Frame of a robot tool changer, clamped between lock and wrist. Positions in mm from lock axis and tool face, z upward, angles from +x.

- Wrist, at most 79 down: ISO 9409-1-200-12-M16, screws from 15°, dowel at 90°.
- Lock flange 240 x 25; M10 screws at 120°/300°, 12 mm dowels at 90°/270°, radius 100.
- Piston 150 to z −63, spring 50 to z −66; 10 bar.
- Side x 140: M6 valve block, y −54.5/45.5, z −48; air at z −51: y 15 (below piston), y −15 (above). Cover M4, x/z 131.5/−4, y −36/27.
- Side y 140: M5 signal module, x ±22, z −27/−48; M8 x 1 magnet sensors, 70 long, x/z −40/−43.5 and 40/−60.5.
- Guide pins 16, radius 135, 35°/220°; pads 16, radius 130, 25°/155°/270°; nozzle 8, x/y 119.5/40.
- Tool-air valve M26 x 1.5, x/y 120/−77; G1/2 hose.
- Other sides take add-on modules.
- At most 10 kg; 300 yearly.

The robot screws clamp this part between the lock's flange and the wrist, so it mainly has to hold air and stay light. It contains about 3 litres of metal: 8.4 kg in 7075 aluminium, 24 kg in steel. Aluminium also lets the sensors read the piston's magnet through 3.3 mm of wall.

The cylinder is blind, which saves a sealed cover behind it. The floor is 7 mm thick, 13 mm over the centring spigot and 10 mm under the spring. At 10 bar the piston presses round the spring with under 17.7 kN; a 10 mm disc supported at 125 mm sees 0.71 x 17,700 / 10² = 126 MPa.

I mill it from plate, hone the bore and hard anodise it. A 30 degree mouth leads the piston seal in. Two straight 5 mm air ducts slant between two robot screws, each about 4 mm from the nearer screw hole. The two free sides carry tapped holes and dowel holes for modules. The M6 earth hole at x −78 on side y −140 lies on the rounded corner, which slopes 21 degrees there and falls 4.8 mm across a 12 mm lug, and anodising insulates. So the lug sits on a step milled to y −133.5, from x −70 outward and from the tool face to z −15, which I mask in anodising to keep it bare; 7.5 mm of thread remains.

The model, in CadQuery:

```python
"""Body."""

from math import cos, radians, sin, tan
import cadquery as cq


def polar(radius, angles):
    return [(radius * cos(radians(a)), radius * sin(radians(a))) for a in angles]


G1_8, G1_2 = 9.73, 20.96  # ISO 228 pipe threads
THREADS = {3: (0.5, 2.5), 4: (0.7, 3.3), 5: (0.8, 4.2), 6: (1, 5), 8: (1.25, 6.8), 10: (1.5, 8.5),  # pitch, tap drill
           16: (1.5, 14.5), 20: (1.5, 18.5), 26: (1.5, 24.5), G1_8: (0.907, 8.8), G1_2: (1.814, 19)}
FINE_M8 = 1  # pitch of the sensors' M8 threads
RUN_OUT = 3  # pitches drilled below a thread
GLAND_W = 4
FACE_GLAND_H = 2.3
BOLT_R = 100
BOLT_HOLE = 17.5
BOLTS = polar(BOLT_R, range(15, 360, 30))
DOWELS, DOWEL_D, DOWEL_L = polar(BOLT_R, (90, 270)), 12, 40
DOWEL_TIGHT = DOWEL_D - 0.02
ROBOT_DOWEL_H = 20
VENT_D = 6
SPIGOT_D, SPIGOT_H = 124.98, 6  # 125 h7
HALF, BODY_T, FLAT, CORNER_R = 140, 70, 80, 40
EAR_X, EAR_Y, EAR_R, EAR_BLEND = 106, -110, 27, 12
OUTLINE = [(HALF, FLAT), (FLAT, HALF), (-FLAT, HALF), (-HALF, FLAT), (-HALF, -FLAT), (-FLAT, -HALF), (FLAT, -HALF),
           (EAR_X, EAR_Y), (HALF, EAR_Y)]
BAY_X, BAY_Y, BAY_Z, BAY_R = 99, -100, -19, 12  # room for the tool air fitting
NOTCH_ANGLE, NOTCH_FROM, NOTCH_W, NOTCH_H, NOTCH_R = 135, 127.5, 40, 11, 4
WAY_AT, WAY_L, WAY_W = 141.5, 24, 15  # cable way in the notch
NOTCH_TAPS = polar(140, (NOTCH_ANGLE - 6.5, NOTCH_ANGLE + 6.5))
MODULE_TAPS = {5: [(22, -19), (22, -48)], 6: [(48, -10), (48, -47)], 8: [(36, -31)]}  # half of a module face
MODULE_DOWELS, MODULE_DOWEL_D, TAP_H = [(22, -34), (46, -32)], 6, 14
EARTH_AT, SHORT_TAP_H = (-78, -7), 7
EARTH_SEAT_X, EARTH_SEAT_Z, EARTH_SEAT_W, EARTH_SEAT_H, EARTH_SEAT_R = -70, -15, 30, 6.5, 4  # a flat for the earth lug
FLANGE_D = 240
FLANGE_T = 25
HOLDER_SCREWS = polar(BOLT_R, (120, 300))
HOLDER_TAP_H = 28
STROKE = 20
LOCK_L = 6
WEDGED = LOCK_L / 2  # with a tool (cavity flanks of 45 degrees) the piston stops this far short
BORE_R = 75
PISTON_T = 18
PISTON_Z = -FLANGE_T - PISTON_T
FLOOR_Z = PISTON_Z - STROKE
MAGNET_Z = -39
MAGNET_H = 3
HEAD_GLAND_R, FEED_R, FEED_H, MOUTH_H, MOUTH_ANGLE = 87, 83.5, 1.5, 1.5, 30
SPRING_POCKET = 52
SPRING_Z = (FLOOR_Z - 3, 4)
PORT_PITCH, DUCT_D, DUCT_Z = 10, 5, -51
LOCK_Y = 1.5 * PORT_PITCH
UNLOCK_Y = -1.5 * PORT_PITCH
RISER_AT, RISER_Z = (80, -9), DUCT_Z - 3
DUCTS = [(cq.Vector(HALF, LOCK_Y, DUCT_Z), cq.Vector(BORE_R, 8, FLOOR_Z + 3), 2),
         (cq.Vector(HALF, UNLOCK_Y, DUCT_Z), cq.Vector(*RISER_AT, DUCT_Z), 0)]
SENSOR_X = 40
SENSOR_Y = 69
SENSOR_HOLE = 6
SENSORS = [(SENSOR_X, MAGNET_Z - MAGNET_H / 2 - WEDGED), (-SENSOR_X, MAGNET_Z - MAGNET_H / 2 - STROKE)]
PINS = polar(135, (35, 220))
PIN_R = 8
PILOT_D = 2 * PIN_R
PILOT_L = 30
STUD_TAP_H = 51
PADS, PAD_D, PAD_BORE, PAD_H = polar(130, (25, 155, 270)), 16, 6, 5
NOZZLE_AT, NOZZLE_D, NOZZLE_BORE = (119.5, 40), 8, 3
SENSE_Z = -64
AIR_AT, LEDGE_H, LEDGE_W, LEDGE_ANGLE = (120, -77), 9, 40, -55
SLEEVE_M = 26
SLEEVE_TAP_H = 14.5
SLEEVE_NECK = 2.65
SLEEVE_GLAND = 26.5
SLEEVE_LEAD = 0.7  # lead-in for the sleeve's O-ring, under the hexagon
WELL_D = 16
WELL_H = 43
STEM_D = 8
STEM_L = 46
POPPET_LIFT = 10
AIR_PORT_Z, AIR_PORT_H = -41, 14.5
SIGNAL_SCREWS = [(x, z) for x in (-22, 22) for z in (-27, -48)]
HOOD_Y = -4.5
TAB_X = 122
TAB_W = 77
TAB_R = 9
TAB_Z = -4
TAB_GAP = 0.7
TAB_SCREWS = [(131.5, HOOD_Y + y) for y in (-31.5, 31.5)]
FOOT_SCREWS = [(HOOD_Y + y, -48) for y in (-50, 50)]
FRONT = cq.Plane((0, -HALF, 0), (1, 0, 0), (0, -1, 0))
LEFT = cq.Plane((-HALF, 0, 0), (0, -1, 0), (-1, 0, 0))
RIGHT = cq.Plane((HALF, 0, 0), (0, 1, 0), (1, 0, 0))
REAR = cq.Plane((0, HALF, 0), (-1, 0, 0), (0, 1, 0))
BAY_WALL = cq.Plane((0, BAY_Y, 0), (1, 0, 0), (0, -1, 0))


def top(z):
    return cq.Plane((0, 0, z), (1, 0, 0), (0, 0, 1))


def both_sides(points):
    return [(side * x, y) for x, y in points for side in (-1, 1)]


def drilled(plane, points, d, depth):
    return cq.Workplane(plane).pushPoints(points).circle(d / 2).extrude(-depth)


def thread_sizes(d, pitch=None):
    return (pitch, d - pitch) if pitch else THREADS[d]


def tapped(plane, points, d, depth, pitch=None):
    pitch, core = thread_sizes(d, pitch)
    return drilled(plane, points, d, depth).union(drilled(plane, points, core, depth + RUN_OUT * pitch))


def lead_in(x, y, z, r, h):
    return cq.Solid.makeCone(r, r + h * tan(radians(MOUTH_ANGLE)), h, cq.Vector(x, y, z - h), cq.Vector(0, 0, 1))


def is_body_corner(edge):
    return not (edge.Center().x > BAY_X and edge.Center().y < BAY_Y)


body = (
    cq.Workplane("XY")
    .polyline(OUTLINE)
    .close()
    .extrude(-BODY_T)
    .edges("|Z")
    .filter(is_body_corner)
    .fillet(CORNER_R)
    .edges(cq.selectors.NearestToPointSelector((EAR_X, EAR_Y, -BODY_T / 2)))
    .fillet(EAR_BLEND)
    .edges(cq.selectors.NearestToPointSelector((HALF, EAR_Y, -BODY_T / 2)))
    .fillet(EAR_R)
    .union(cq.Workplane(top(-BODY_T)).circle(SPIGOT_D / 2).extrude(-SPIGOT_H))
    .edges("<Z")
    .chamfer(1)
)

# cylinder, under the seat of the ball holder
head_gland = (
    cq.Workplane(top(-FLANGE_T))
    .circle(HEAD_GLAND_R + GLAND_W / 2)
    .circle(HEAD_GLAND_R - GLAND_W / 2)
    .extrude(-FACE_GLAND_H)
)
body = (
    body.cut(drilled(top(0), [(0, 0)], FLANGE_D, FLANGE_T))
    .cut(drilled(top(-FLANGE_T), [(0, 0)], 2 * FEED_R, FEED_H))
    .cut(drilled(top(0), [(0, 0)], 2 * BORE_R, -FLOOR_Z))
    .cut(lead_in(0, 0, -FLANGE_T - FEED_H, BORE_R, MOUTH_H))
    .cut(drilled(top(0), [(0, 0)], SPRING_POCKET, -SPRING_Z[0]))
    .cut(head_gland)
    .cut(drilled(top(0), BOLTS, BOLT_HOLE, BODY_T))
    .cut(drilled(top(0), DOWELS, DOWEL_TIGHT, DOWEL_L + 1))
    .cut(drilled(top(ROBOT_DOWEL_H - BODY_T), DOWELS[:1], DOWEL_TIGHT, ROBOT_DOWEL_H))
    .cut(drilled(top(0), DOWELS, VENT_D, BODY_T))
    .cut(tapped(top(-FLANGE_T), HOLDER_SCREWS, 10, HOLDER_TAP_H))
)

# lock duct to the room under the piston, unlock duct and riser to the room above it
for mouth, aim, past in DUCTS:
    inward = (aim - mouth).normalized()
    length = 1 + (aim - mouth).Length + past
    body = body.cut(cq.Solid.makeCylinder(DUCT_D / 2, length, mouth - inward, inward))
body = body.cut(drilled(top(0), [RISER_AT], DUCT_D, -RISER_Z))

# piston sensors
body = (
    body.cut(drilled(REAR, SENSORS, SENSOR_HOLE, HALF - SENSOR_Y))
    .cut(tapped(REAR, SENSORS, 8, TAP_H, FINE_M8))
)

# guide pins, pads and nozzle
body = (
    body.cut(drilled(top(0), PINS, PILOT_D, PILOT_L))
    .cut(tapped(top(0), PINS, 10, STUD_TAP_H))
    .cut(drilled(top(0), PADS, PAD_D, PAD_H))
    .cut(drilled(top(0), PADS, PAD_BORE, 2 * PAD_H))
    .cut(drilled(top(0), [NOZZLE_AT], NOZZLE_D, PAD_H))
    .cut(drilled(top(0), [NOZZLE_AT], NOZZLE_BORE, -SENSE_Z))
    .cut(drilled(RIGHT, [(NOZZLE_AT[1], SENSE_Z)], THREADS[5][1], HALF - NOZZLE_AT[0] + 2))
    .cut(tapped(RIGHT, [(NOZZLE_AT[1], SENSE_Z)], 5, SHORT_TAP_H))
)

# tool air: ledge, valve well, and a G1/2 port (ISO 228) in the bay
ledge = (
    cq.Workplane("XY")
    .center(*AIR_AT)
    .transformed(rotate=(0, 0, LEDGE_ANGLE))
    .center(LEDGE_W / 2, 0)
    .slot2D(2 * LEDGE_W, LEDGE_W)
    .extrude(-LEDGE_H)
)
bay = (
    cq.Workplane(BAY_WALL)
    .center(BAY_X + BODY_T / 2, BAY_Z - BODY_T / 2)
    .rect(BODY_T, BODY_T)
    .extrude(HALF)
    .edges("|Y")
    .fillet(BAY_R)
)
body = (
    body.cut(ledge)
    .cut(drilled(top(-LEDGE_H), [AIR_AT], SLEEVE_GLAND, SLEEVE_NECK))
    .cut(lead_in(*AIR_AT, -LEDGE_H, SLEEVE_GLAND / 2, SLEEVE_LEAD))
    .cut(tapped(top(-LEDGE_H), [AIR_AT], SLEEVE_M, SLEEVE_TAP_H))
    .cut(drilled(top(-LEDGE_H), [AIR_AT], WELL_D, WELL_H))
    .cut(drilled(top(-LEDGE_H), [AIR_AT], STEM_D, STEM_L + POPPET_LIFT))
    .cut(bay)
    .cut(tapped(BAY_WALL, [(AIR_AT[0], AIR_PORT_Z)], G1_2, AIR_PORT_H))
)

# corner notch with its cable way
notch = (
    cq.Workplane("XY")
    .transformed(rotate=(0, 0, NOTCH_ANGLE))
    .center(NOTCH_FROM + NOTCH_W / 2, 0)
    .rect(NOTCH_W, NOTCH_W)
    .extrude(-NOTCH_H)
    .edges("|Z")
    .fillet(NOTCH_R)
)
way = (
    cq.Workplane("XY")
    .transformed(rotate=(0, 0, NOTCH_ANGLE))
    .center(WAY_AT, 0)
    .slot2D(WAY_L, WAY_W, 90)
    .extrude(-BODY_T)
)
body = body.cut(notch).cut(way).cut(tapped(top(-NOTCH_H), NOTCH_TAPS, 3, SHORT_TAP_H))

# valve module's seat
tab_seat = (
    cq.Workplane("XY")
    .center(TAB_X - TAB_GAP + 2 * TAB_R, HOOD_Y)
    .rect(4 * TAB_R, TAB_W + 2 * TAB_GAP)
    .extrude(TAB_Z)
    .edges("|Z")
    .fillet(TAB_R + TAB_GAP)
)
body = (
    body.cut(tab_seat)
    .cut(tapped(top(TAB_Z), TAB_SCREWS, 4, TAP_H))
    .cut(tapped(RIGHT, FOOT_SCREWS, 6, TAP_H))
)

# module faces
body = body.cut(tapped(REAR, SIGNAL_SCREWS, 5, TAP_H))
for side in FRONT, LEFT:
    body = body.cut(drilled(side, both_sides(MODULE_DOWELS), MODULE_DOWEL_D, TAP_H))
    for d, points in MODULE_TAPS.items():
        body = body.cut(tapped(side, both_sides(points), d, TAP_H))
body = body.cut(tapped(FRONT, [EARTH_AT], 6, TAP_H))

# earth lug's seat on the rounded corner, masked in anodising
earth_seat = (
    cq.Workplane(FRONT)
    .center(EARTH_SEAT_X - EARTH_SEAT_W / 2, EARTH_SEAT_Z + EARTH_SEAT_W / 2)
    .rect(EARTH_SEAT_W, EARTH_SEAT_W)
    .extrude(-EARTH_SEAT_H)
    .edges("|Y")
    .fillet(EARTH_SEAT_R)
)
body = body.cut(earth_seat)

result = body
```
